Needed 2,000,000 times a year, this body insulates the socket contact of an outdoor 1,500 V DC connector and locks itself into the other half. From its shoulder, where the halves meet, it reaches forward into a 9.7 mm mouth 5 mm deep and an 8.1 mm bore 23 mm deep, sealed by a 7 × 1.5 mm O-ring; a 4 mm pin stands 11.5 mm in, and two side channels, 6.6 mm high with outer walls 7.7 mm from the axis, end at 15° undercut catches 6.8 mm in. The contact is 5.3 mm thick and 36 mm long, needs 8 mm of pin, and is caught 22 mm behind its front by a steel ring 6.3 mm over corners; a 15 × 1.5 mm gland nut and a ring with eight 2.2 mm keys close the rear. The contact, and the two latches together, each take 89 N, and a test finger must not reach the contact.

The latch should cost no extra part, so barrel, arms and body are one moulding in flame-retardant polyamide 6. The barrel is 22.5 mm long and tapers from 8.0 to 7.9 mm to clear the bore.

The pin reaches 11 mm into it. Eight are for contact, so the socket lies 3 mm deep, behind an entry that narrows from 4.9 to 4.3 mm and keeps a finger out. The O-ring's groove is 7.4 mm across, on a 9.2 mm step, with rounded corners because only 0.92 mm of wall is left beneath it.

Two arms, 10 mm long and 6.3 mm wide, carry barbs that stand 0.4 mm behind the catches, undercut by the same 15°. The arms thicken from 1.15 mm at the barb to 1.55 mm at the root. Chamfered barb edges let a two-pronged tool wedge them inward.

At the rear, a staked bead shuts in the steel ring, six ribs guide the contact, and eight notches take the keys.

The part in build123d (millimetres):

```python
"""Nose housing."""

from math import radians, sin, tan
from build123d import *

DRAFT = 1
EDGE = 0.2
SLOPE = tan(radians(DRAFT))
CORE_SLOPE = 0.55 * SLOPE
UP_AND_DOWN = (Plane.XY, Plane.XY.rotated((180, 0, 0)))
BARREL_D, BARREL_TIP_D, BARREL_L = 8.0, 7.9, 22.5
STEP_D, STEP_L = 9.2, 4.5
TUBE_D = 12
BODY_D = 18.8
ORING_X = -2.8
GROOVE_D, GROOVE_W, GROOVE_R = 7.4, 2, 0.5  # the mouth squeezes the O-ring by a quarter
FLAT_Z = 6.6
CROWN_D, CROWN_L = 15.3, 2
TROUGH_W, TROUGH_DEPTH, BLEND_R = 7.6, 1.5, 0.5
POCKET_L, POCKET_PITCH, POCKET_Y, POCKET_Z = 3.4, 4.65, 5.3, 3.1
COLLAR_D = 18.3
RECESS_D, RECESS_Y, RECESS_Z, RECESS_RIM, RECESS_R = 16.9, 2.9, 2.4, 1, 0.9
THREAD_D = 15
THREAD_L = 9
CASTLE_D, CASTLE_L, KEYS, KEYWAY_W = 13, 1.5, 8, 2.4  # the notched end that keeps the claw ring from turning
NECK_L = THREAD_L + CASTLE_L
SEAT_D, SEAT_L = 11.6, 3.8  # recess for the seal's collar and the claw ring's pilot
ROOM_D, SPIGOT_D, SIDE_CORING_L = 10.5, 8.3, 10  # cored room round the retaining ring's seat
GUIDES, GUIDE_W = 6, 1.4  # ribs that tie the seat to the wall, guide the contact and bear the seal
RING_SEAT_D, STOP_W, STOP_H = 6.25, 0.9, 0.3  # ridges between the tongues stop the ring's corners
BEAD_D, BEAD_L, FUNNEL_D, FUNNEL_L = 5.4, 1, 7.9, 2.1  # a hot cone forms the funnel and stakes this bead over the ring
BEAD = [(0, BEAD_D / 2), (BEAD_L, BEAD_D / 2)]
WINDOW_X = 6.8
HOOK = tan(radians(15))  # barb and catch are undercut, so a pull draws them together
NOSE_L, NOSE_COLLAR_X = 16.2, 11.8
NOSE_WAIST_X, NOSE_WAIST_D = 0.5, 17.2
NOSE_POCKET_X, NOSE_POCKETS = 2.4, 2
ARM_L, ARM_H, ARM_IN, ARM_OUT, ARM_NECK_Y = 10, 6.3, 5.9, 7.45, 7.65
ARM_T = 1.15
ARM_TIP_T = 0.8
ARM_ROOT_R = 0.3
ARM_STEP = [(-3.5, ARM_IN + 0.35), (-2, ARM_IN)]
BARB_X, BARB_Y, BARB_LAND, ARM_TIP_Y = WINDOW_X + 0.4, 8.5, 0.7, 7.7
CAM_W, CAM_H = 0.6, 1  # the barbs' edges are chamfered, so that a tool with two straight prongs presses them in
ENTRY_D, TIP_HOLE_D, SOCKET_RECESS = 4.9, 4.3, 3  # as deep as 8 of engagement allow; a test finger stays 2.5 from the socket
SOCKET_X = SOCKET_RECESS - BARREL_L
SEAL_COLLAR_D = SEAT_D + 0.2
CONTACT_BORE_D = 5.4
SOCKET_CATCH = 22
RING_SIDES = 6
RING_HOOP_L = 2
TONGUE_ROOT = 2.5
TONGUE_L = 2.3
TONGUE_X = RING_HOOP_L + TONGUE_ROOT
CLICK_PLAY = 0.25  # a contact on its stop is so far past the tongues' tips
RING_REACH = TONGUE_X + TONGUE_L + CLICK_PLAY
SOCKET_RING_X = SOCKET_X + SOCKET_CATCH + RING_REACH


def turned(profile):
    """The solid of revolution of (x, radius) points about X."""
    with BuildPart() as solid:
        with BuildSketch():
            with BuildLine():
                Polyline(profile, close=True)
            make_face()
        revolve(axis=Axis.X)
    return solid.part


def housing_body(length, collar_x, waist_x, waist_d, pocket_x, pockets):
    """Grip, collar and gland thread, alike on both halves."""
    thread_end, end, wall_x = length + THREAD_L, length + NECK_L, collar_x - 0.8
    with BuildPart() as recesses:
        with BuildSketch(Plane.XY.offset(RECESS_Z)):
            with Locations(((collar_x + length) / 2, 0)):
                with GridLocations(0, 2 * RECESS_Y + BODY_D, 1, 2):
                    RectangleRounded(length - collar_x - 2 * RECESS_RIM, BODY_D, RECESS_R)
        extrude(amount=BODY_D / 2, taper=-DRAFT)
        Cylinder(RECESS_D / 2, 2 * end, rotation=(0, 90, 0), mode=Mode.SUBTRACT)
        mirror(about=Plane.XY)
    with BuildPart() as body:
        with BuildSketch():
            with BuildLine():
                waist = ThreePointArc((waist_x, BODY_D / 2), ((waist_x + collar_x) / 2, waist_d / 2), (collar_x, COLLAR_D / 2))
                Polyline(waist @ 1, (length - EDGE, COLLAR_D / 2), (length, COLLAR_D / 2 - EDGE), (length, THREAD_D / 2),
                         (thread_end - 0.6, THREAD_D / 2), (thread_end, CASTLE_D / 2), (end, CASTLE_D / 2), (end, 0), (0, 0),
                         (0, BODY_D / 2 - EDGE), (EDGE, BODY_D / 2), waist @ 0)
            make_face()
        revolve(axis=Axis.X)
        # Flats above and below
        with BuildSketch(Plane.XZ):
            Polygon((0, FLAT_Z), (wall_x, FLAT_Z), (collar_x, BODY_D / 2 + 0.2), (0, BODY_D / 2 + 0.2), align=None)
            mirror(about=Plane.XZ)
        extrude(amount=BODY_D, both=True, mode=Mode.SUBTRACT)
        # The tube lies in a trough, behind a crown at the face
        for side in UP_AND_DOWN:
            with BuildSketch(side.offset(FLAT_Z)):
                with Locations(((CROWN_L + wall_x) / 2, 0)):
                    Rectangle(wall_x - CROWN_L, TROUGH_W)
            extrude(amount=-TROUGH_DEPTH, taper=DRAFT, mode=Mode.SUBTRACT)
            fillet(body.edges(Select.LAST).filter_by(Axis.X).group_by(Axis(side.origin, side.z_dir))[0], BLEND_R)
        with BuildSketch():
            with BuildLine():
                blend = RadiusArc((wall_x - BLEND_R, TUBE_D / 2), (wall_x, TUBE_D / 2 + BLEND_R), -BLEND_R)
                Polyline(blend @ 1, (wall_x, 0), (0, 0), (0, CROWN_D / 2), (CROWN_L, CROWN_D / 2), (CROWN_L, TUBE_D / 2), blend @ 0)
            make_face()
        revolve(axis=Axis.X)
        # Pockets along the four corners
        for side in UP_AND_DOWN:
            with BuildSketch(side.offset(POCKET_Z)):
                with Locations((pocket_x + POCKET_L / 2, 0)):
                    with GridLocations(POCKET_PITCH, 2 * POCKET_Y + BODY_D, pockets, 2, align=(Align.MIN, Align.CENTER)):
                        Rectangle(POCKET_L, BODY_D)
            extrude(amount=FLAT_Z - POCKET_Z + 0.1, taper=-DRAFT, mode=Mode.SUBTRACT)
        add(recesses.part, mode=Mode.SUBTRACT)
        # Notches for the claw ring's keys
        with BuildSketch(Plane.YZ.offset(thread_end)):
            with PolarLocations(CASTLE_D / 2, KEYS, start_angle=180 / KEYS):
                Rectangle(3, KEYWAY_W)
        extrude(amount=CASTLE_L, taper=-DRAFT, mode=Mode.SUBTRACT)
    return body.part


def rear_bore(ring_x, collar_x, length, bead):
    """The hollow from the contact's catch to the cable end. bead: the bore behind the ring, as (x from there, radius)."""
    catch_x, mouth_x, end = ring_x - RING_REACH, ring_x + BEAD_L + FUNNEL_L, length + NECK_L
    hoop_x, seat_x = ring_x - RING_HOOP_L, end - SEAT_L
    with BuildPart() as hollow:
        # Coring between the guide ribs; beyond the collar it runs on only at the thick sides
        for angle in range(0, 360, 360 // GUIDES):
            floor_x = collar_x if angle % 180 else mouth_x - SIDE_CORING_L
            for x in (floor_x, seat_x):
                lean = (seat_x - x) * CORE_SLOPE
                with BuildSketch(Plane.YZ.offset(x).rotated((angle, 0, 0))):
                    Circle(ROOM_D / 2 - lean)
                    with Locations(((GUIDE_W / 2 + lean) / sin(radians(180 / GUIDES)), 0)):
                        Polygon((0, 0), *[(ROOM_D, side * ROOM_D * tan(radians(180 / GUIDES))) for side in (-1, 1)], align=None, mode=Mode.INTERSECT)
            loft()
        add(turned([(mouth_x, 0), (mouth_x, SPIGOT_D / 2), (catch_x, SPIGOT_D / 2 + (mouth_x - catch_x) * CORE_SLOPE), (catch_x, 0)]), mode=Mode.SUBTRACT)
        # The tongues' room, the ring's seat, bead and funnel, the way between the ribs, and the seal's recess
        add(turned([(catch_x, 0), (catch_x, RING_SEAT_D / 2 - (hoop_x - catch_x) * CORE_SLOPE), (hoop_x, RING_SEAT_D / 2),
                    (ring_x, RING_SEAT_D / 2), *[(ring_x + x, r) for x, r in bead],
                    (mouth_x, FUNNEL_D / 2), (seat_x, FUNNEL_D / 2 + (seat_x - mouth_x) * CORE_SLOPE),
                    (seat_x, SEAT_D / 2), (end - CASTLE_L, SEAT_D / 2), (end, SEAL_COLLAR_D / 2), (end, 0)]))
        # Ridges that stop the ring
        with BuildSketch(Plane.YZ.offset(catch_x)):
            with PolarLocations(RING_SEAT_D / 2, RING_SIDES, start_angle=180 / RING_SIDES):
                Rectangle(2 * STOP_H, STOP_W)
        extrude(amount=hoop_x - catch_x, taper=0.6, mode=Mode.SUBTRACT)
    return hollow.part


def latch_arms():
    """Two arms, thicker toward their roots, with undercut barbs."""
    neck_x = -BARB_X - (BARB_Y - ARM_NECK_Y) * HOOK
    ramp = Vector(ARM_L - BARB_X - BARB_LAND, BARB_Y - ARM_TIP_Y)
    with BuildPart() as arms:
        with BuildSketch() as arm:
            Polygon((1, ARM_IN - 0.5), (1, ARM_OUT + 0.5), (0, ARM_OUT + 0.5), (0, ARM_OUT), (neck_x, ARM_NECK_Y), (-BARB_X, BARB_Y),
                    (-BARB_X - BARB_LAND, BARB_Y), (-ARM_L, ARM_TIP_Y), (-ARM_L, ARM_TIP_Y - ARM_TIP_T), (neck_x, ARM_NECK_Y - ARM_T),
                    *ARM_STEP, (0, ARM_IN), (0, ARM_IN - 0.5), align=None)
            fillet(arm.vertices().group_by(Axis.X)[-2].sort_by(Axis.Y)[1:3], ARM_ROOT_R)
        extrude(amount=ARM_H / 2, taper=DRAFT / 2)
        with BuildSketch(Plane.YZ.offset(-ARM_L)):
            with Locations((ARM_TIP_Y, ARM_H / 2)):
                Polygon((-2 * CAM_W, CAM_H), (CAM_W, -2 * CAM_H), (CAM_W, CAM_H), align=None)
        extrude(amount=ARM_L / 2, dir=ramp.normalized(), mode=Mode.SUBTRACT)
        mirror(about=Plane.XY)
        mirror(about=Plane.XZ)
    return arms.part


bead = BEAD

front, back = ORING_X - GROOVE_W / 2, ORING_X + GROOVE_W / 2
catch_x = SOCKET_X + SOCKET_CATCH
with BuildPart() as nose:
    # Barrel, and the step with its O-ring groove
    add(turned([(-BARREL_L, 0), (-BARREL_L, BARREL_TIP_D / 2 - EDGE), (EDGE - BARREL_L, BARREL_TIP_D / 2), (-STEP_L, BARREL_D / 2),
                (-STEP_L, STEP_D / 2 - EDGE), (EDGE - STEP_L, STEP_D / 2), (front, STEP_D / 2), (front, GROOVE_D / 2),
                (back, GROOVE_D / 2), (back, STEP_D / 2), (1, STEP_D / 2), (1, 0)]))
    fillet(nose.edges().filter_by(GeomType.CIRCLE).group_by(SortBy.RADIUS)[0], GROOVE_R)
    add(housing_body(NOSE_L, NOSE_COLLAR_X, NOSE_WAIST_X, NOSE_WAIST_D, NOSE_POCKET_X, NOSE_POCKETS))
    add(latch_arms())
    # Entry, the step that stops the socket, and the socket's bore, whose little draft keeps the wall under the O-ring
    add(turned([(-BARREL_L, 0), (-BARREL_L, ENTRY_D / 2), (2 * EDGE - BARREL_L, ENTRY_D / 2 - EDGE), (SOCKET_X, TIP_HOLE_D / 2),
                (SOCKET_X, CONTACT_BORE_D / 2), (catch_x, CONTACT_BORE_D / 2 + 0.1), (catch_x, 0)]), mode=Mode.SUBTRACT)
    add(rear_bore(SOCKET_RING_X, NOSE_COLLAR_X, NOSE_L, bead), mode=Mode.SUBTRACT)

result = nose.part
```
